Copper coils in a motor's stator must be kept off the steel of their slots. This part does that for one slot.

- Slot: 214 mm long; 3.5 mm wide at 36.2 mm from the motor's axis, 5.4 mm wide at its floor at 47, with 0.75 mm floor corners. Its mouth, toward the axis, is 2.2 mm wide.
- The coils run straight for 5 mm past each end of the steel before they bend.
- A separate cap closes the mouth; its legs lie inside this part for 3 mm.
- Bus voltage is 325 V; the winding runs at up to about 126 °C and is impregnated with resin.
- Every 0.1 mm of thickness costs copper.
- It slides in from the end of the stack.
- 108,000 a year.

A folded film takes the least room from the copper. I use 0.25 mm PET, die cut and creased to a channel. The voltage alone would allow thinner film; the thickness is there against sharp sheet edges while the wires are pushed in.

The channel follows the slot with 0.05 mm of play, which the resin fills. Its creases have a 0.45 mm inner radius, so they nest in the 0.75 mm floor corners. The legs run right up to the tooth tips, at 36.25 mm, which gives the cap its full 3 mm of lap.

It is 220 mm long, so 3 mm stand out at each end and keep the coil off the stack's edge, within the coils' straight part.

PET is good for about 130 °C, so there is little in hand over 126.

CAD program (CadQuery, mm):

```python
"""Slot liner."""

from math import cos, radians, tan
import cadquery as cq

MODULES, MODULE_LONG, SPACER_THICK = 3, 70, 2
STACK_LONG = MODULES * MODULE_LONG + (MODULES - 1) * SPACER_THICK
SLOTS = 36
TOOTH = 2.8
SLOT_TOP = 36.2
SLOT_FLOOR = 47
SLOT_CORNER = 0.75
FILM = 0.25
CUFF = 3
RESIN = 0.05  # play round films and coils, which the impregnation fills
LINER_TOP = SLOT_TOP + RESIN
LINER_FOLD = (SLOT_FLOOR - RESIN, LINER_TOP, 0, SLOT_CORNER - RESIN - FILM)  # back, tips of the legs, films outside it, inner radius


def lean(length, angle):
    return length * tan(radians(angle))


def slot_half(r):
    """Half the slot's width between parallel teeth."""
    return lean(r, 180 / SLOTS) - TOOTH / 2 / cos(radians(180 / SLOTS))


def flank(r, films):
    """Half the room that is left in a slot inside so many films."""
    return slot_half(r) - (RESIN + films * (FILM + RESIN)) / cos(radians(180 / SLOTS))


def trough(floor, tips, films, less, radius):
    """A solid that fills the slot on +x from tips to floor, with its corners rounded at the floor."""
    points = [(r, side * (flank(r, films) - less)) for r, side in ((tips, -1), (floor, -1), (floor, 1), (tips, 1))]
    return (
        cq.Workplane("XY")
        .polyline(points)
        .close()
        .extrude(STACK_LONG / 2 + CUFF, both=True)
        .edges("|Z and >X")
        .fillet(radius)
    )


def channel(back, tips, films, bend):
    """A film that is creased to a U in the slot on +x: its back lies across the slot, and its legs run along the flanks to tips."""
    outside = trough(back, tips, films, 0, bend + FILM)
    inside = trough(back - FILM, tips, films, FILM / cos(radians(180 / SLOTS)), bend)
    return outside.cut(inside)


liner = channel(*LINER_FOLD)

result = liner
```
